A camera head rolls on a 20 mm hollow spindle, and this gear drives it; 200 a year. Measure from the rear face of the spindle's ball bearing, whose inner ring is 23.8 mm across.

The gear fills the space from that face to a circlip 9.5 mm away and so holds the bearing in place. The steel pinion has 16 teeth of module 0.5, 18 mm from the spindle's axis, between 4.6 and 9 mm. A fixed bridge stands on the pinion's side of the spindle from 0.5 to 4 mm, hollowed to a radius of 14.8 mm about the spindle's axis.

A bought tolerance ring lies in the spindle between 1.8 and 7.8 mm. It presses outward into your 20 mm bore and slips at 2.2 N m, which protects the motor from knocks. Rated torque is 1.2 N m, in a dry, lightly greased room.

Centres of 18 mm and a 16-tooth pinion fix 56 teeth, a 28 mm pitch circle and 29 mm over the tips. The teeth are 4 mm wide and stand from 4.8 to 8.8 mm, inside the pinion's width and behind the bridge.

The rest of the length is hub, because the gear doubles as the spacer between bearing and circlip. The hub is 26 mm across, which clears the bridge's hollow by 1.8 mm. It ends in a 23 mm face that touches only the bearing's inner ring.

Brass turns and hobs cleanly and runs well against a steel pinion. Its plain 20 mm bore is also the tolerance ring's seat. At the slip torque the teeth carry 2.2 / 0.014 = 157 N, or about 190 MPa at the root; at rated torque it is about 100 MPa. The clutch therefore sets the worst tooth load.

CAD program (CadQuery, mm):

```python
"""Roll gear. The bearing's rear face, from which the brief measures, is at z = -28, and the circlip lies toward -z."""

import math
import cadquery as cq


def polar(r, degrees):
    return r * math.cos(math.radians(degrees)), r * math.sin(math.radians(degrees))


NECK_BACK = -28
FINE_MODULE = 0.5
ROLL_TEETH = 56
ROLL_GEAR_ZS = (-36.8, -32.8)
ROLL_CLIP_Z = -37.5
# Diameter and z, with the bore's 0.3 and 0.5 chamfers drawn in
ROLL_GEAR = [(20, ROLL_CLIP_Z + 0.3), (20 + 2 * 0.3, ROLL_CLIP_Z), (24, ROLL_CLIP_Z), (24, ROLL_GEAR_ZS[0]), (29, ROLL_GEAR_ZS[0]),
             (29, ROLL_GEAR_ZS[1]), (26, ROLL_GEAR_ZS[1]), (26, -28.8), (23, -28.8), (23, NECK_BACK),
             (20 + 2 * 0.5, NECK_BACK), (20, NECK_BACK - 0.5)]


def flank(module, teeth, backlash, reach, steps=5):
    """Radius and half the tooth's angle along a 20 degree involute flank, from root to tip."""
    pitch, pressure = module * teeth / 2, math.radians(20)
    base, root, tip = pitch * math.cos(pressure), pitch - 1.25 * module, pitch + module + reach
    half = (math.pi * module - 2 * backlash) / (4 * pitch) + math.tan(pressure) - pressure
    rolls = [(r, math.acos(min(base / r, 1))) for r in (root + (tip - root) * k / steps for k in range(steps + 1))]
    return [(r, math.degrees(half - math.tan(a) + a)) for r, a in rolls]


BACKLASH = 0.06


def tooth_gap(module, teeth, z0, z1):
    """The gap between two teeth, centred on +x."""
    side, half_step = flank(module, teeth, BACKLASH, 0.05), 180 / teeth
    fall = [polar(r, a - half_step) for r, a in side[::-1]]
    rise = [polar(r, half_step - a) for r, a in side]
    return (
        cq.Workplane("XY", origin=(0, 0, z0))
        .moveTo(*fall[0])
        .spline(fall[1:], includeCurrent=True)
        .lineTo(*rise[0])
        .spline(rise[1:], includeCurrent=True)
        .close()
        .extrude(z1 - z0)
    )


blank = (
    cq.Workplane("XZ")
    .polyline([(d / 2, z) for d, z in ROLL_GEAR])
    .close()
    .revolve(360, (0, 0, 0), (0, 1, 0))
)

gap = tooth_gap(FINE_MODULE, ROLL_TEETH, *ROLL_GEAR_ZS).val()
gaps = (
    cq.Workplane("XY")
    .polarArray(0, 180 / ROLL_TEETH, 360, ROLL_TEETH)
    .eachpoint(lambda loc: gap.moved(loc))
)

result = blank.cut(gaps)
```
